The front wing of a drone has two 0.5 mm metal skins that stop short of the trailing edge. This piece forms the edge itself on the inner half of the starboard wing and joins the skins. Stations run outboard from the centre line.

- The trailing edge is 67.8 mm aft of the spar axis. The skins end square 7 mm ahead of it, where the aerofoil is 3 mm thick; 15 mm ahead it is 6.3 mm thick.
- From station 54 to 134 the upper surface is raised, by 6 mm at the crest at the root, fading to nothing.
- It starts beside a fixed root fairing at station 54 and meets the next length at station 381, on a rib. Ribs stop 15.5 mm ahead of the trailing edge.
- A hard landing twists the wing with 15.8 N m; the section encloses about 1,760 mm².
- Hands will grip this edge. Rain and sun.
- 120 a year.

Twist becomes shear along the skins: 15,800 / (2 × 1,760) = 4.5 N/mm, and this strip has to pass it from one skin to the other. An 8 mm lap under each skin brings the glue to about 0.56 MPa.

The section changes over the first 80 mm, which rules out a plain extrusion. Sintered PA12 follows it without a tool, and gives a little when the edge is knocked.

The strip is solid from the trailing edge to 11 mm ahead of it. There it forks into two lips, 0.9 mm thick, which carry the rest of the lap. Shoulders stand 0.15 mm behind the skins' ends, so the outside runs on flush. The edge is rounded to 0.6 mm radius, for hands and for the paint. The length runs from station 54.5 to 380.85, clear of fairing and neighbour. The lips' outer faces end 0.5 mm behind the ribs; their ends are cut square to the slope, so the upper lip's inner corner comes within 0.3 mm of them, and within 0.2 mm by the root.

The model, in CadQuery:

```python
"""Front inner tail starboard."""

import math
import cadquery as cq

FRONT = 0
UPPER, LOWER = 1, -1
BOND = 0.15  # glue line
PLY = 3
ROOT, NACELLE_AT = 54, (615, 751)  # along the spar
ROOT_FOIL = ((128, 12, 7.5), (280, 21, 13))
END_FOIL = (128, 12, 7.5)
SHOULDER, SHOULDER_RUN = 6, 80
FOIL = [(0, 0), (0.01, 0.25), (0.04, 0.48), (0.1, 0.7), (0.2, 0.89), (0.3, 0.98), (0.4, 1),
        (0.5, 0.97), (0.6, 0.87), (0.7, 0.72), (0.8, 0.52), (0.9, 0.28), (1, 0)]  # shares of chord and height
AXIS_AT, SPAR_RISE = 0.47, 2.3  # the spar's place on the chord, and above it
SKIN, SKIN_GAP, ROOT_GAP = (0.5, 0.4), 0.09, 0.5  # the front skins take the legs' loads
RIBS = ((56, 73, 170, 380, 480, 578), (56, 73, 230, 390, 550, 714))  # inboard faces
RIB_PLY = (PLY, PLY, 2, 2, 2, 2)
TAIL_CUT, TAIL_LAP, TAIL_WALL, TAIL_EDGE = 7, 8, 0.9, 0.6  # the skins end so far ahead of the trailing edge; its strip's lap, wall and radius
COVER_END = 34
SPLIT_GAP = 1


def middle(run):
    return (run[0] + run[1]) / 2


def wing_end(wing):
    return NACELLE_AT[wing] - COVER_END - SPLIT_GAP


def foil_curve(x, chord, height, way, inset, lift):
    """One face of the aerofoil, from the nose aft; inset moves it square to itself."""
    spots = [cq.Vector(x, (u - AXIS_AT) * chord, way * f * height) for u, f in FOIL]
    legs = [(b - a).normalized() for a, b in zip(spots, spots[1:])]
    ways = [cq.Vector(0, 0, way), *((a + b).normalized() for a, b in zip(legs, legs[1:])), legs[-1]]
    points = [p + cq.Vector(0, t.z, -t.y) * (way * inset) + cq.Vector(0, 0, lift) for p, t in zip(spots, ways)]
    if inset > 0:
        points[-1] = cq.Vector(x, spots[-1].y - inset / abs(legs[-1].z), lift)
    steps = [math.sqrt(u) for u, _ in FOIL]
    ends = [cq.Vector(0, 0, (points[1].z - lift) / steps[1]),
            (points[-1] - points[-2]) * (1 / (steps[-1] - steps[-2]))]
    return cq.Edge.makeSpline(points, tangents=ends, parameters=steps, scale=False)


def wing_row(wing, s):
    """Chord and heights of an inner wing at station s."""
    t = (s - ROOT) / (wing_end(wing) - ROOT)
    chord, above, below = (a + (b - a) * t for a, b in zip(ROOT_FOIL[wing], END_FOIL))
    return chord, above + SHOULDER * max(1 - (s - ROOT) / SHOULDER_RUN, 0) ** 2, below


def trailing_edge(wing, s):
    return (1 - AXIS_AT) * wing_row(wing, s)[0]


def skin_curve(wing, way, s, inset):
    chord, above, below = wing_row(wing, s)
    return foil_curve(s, chord, (above if way == UPPER else below) - SKIN_GAP, way, inset, way * SKIN_GAP - SPAR_RISE)


def skin_faces(wing):
    """How far the skin's outer and inner face lie inside the aerofoil: both wings share the inner one, and so their end rib."""
    return max(SKIN) - SKIN[wing], max(SKIN)


def strip_runs(wing, root):
    """The stations of the inner length of an edge strip."""
    joint, shoulder = RIBS[wing][3] + RIB_PLY[3] / 2, ROOT + SHOULDER_RUN
    runs = [(root, shoulder), (shoulder, joint - BOND)]
    return [(run[0], middle(run), run[1]) for run in runs]


def tail_strip(wing):
    """The rounded trailing edge. Both skins lap its lips and end square against its shoulders; it closes the torsion box."""
    def face_at(s, way, ahead, inset):
        curve, y = skin_curve(wing, way, s, inset), trailing_edge(wing, s) - ahead
        back = (curve.positionAt(1).y - y) / curve.tangentAt(1).y
        return cq.Vector(s, y, curve.positionAt(1 - back / curve.Length()).z)

    def half(s, way):
        flush, lining = skin_faces(wing)[0], skin_faces(wing)[1] + BOND
        lip, root = (face_at(s, way, TAIL_CUT + share * TAIL_LAP, lining) for share in (1, 0.5))
        wall = cq.Vector(1, 0, 0).cross(root - lip).normalized() * (way * TAIL_WALL)
        return [root - wall, lip - wall, lip, face_at(s, way, TAIL_CUT - BOND, lining), face_at(s, way, TAIL_CUT - BOND, flush),
                cq.Vector(s, trailing_edge(wing, s) - TAIL_EDGE, way * TAIL_EDGE - SPAR_RISE)]

    def section(s):
        top, bottom = half(s, UPPER), half(s, LOWER)[::-1]
        upper, lower = ([cq.Edge.makeLine(a, b) for a, b in zip(points, points[1:])]
                        for points in (top, bottom + top[:1]))
        nose = cq.Edge.makeThreePointArc(top[-1], cq.Vector(s, trailing_edge(wing, s), -SPAR_RISE), bottom[0])
        return cq.Wire.assembleEdges([*upper, nose, *lower])

    # One loft for each run of stations, end to end.
    shouldered, straight = (cq.Solid.makeLoft([section(s) for s in run]) for run in strip_runs(wing, ROOT + ROOT_GAP))
    return cq.Workplane(obj=shouldered).union(cq.Workplane(obj=straight))


result = tail_strip(FRONT).mirror("YZ")
```
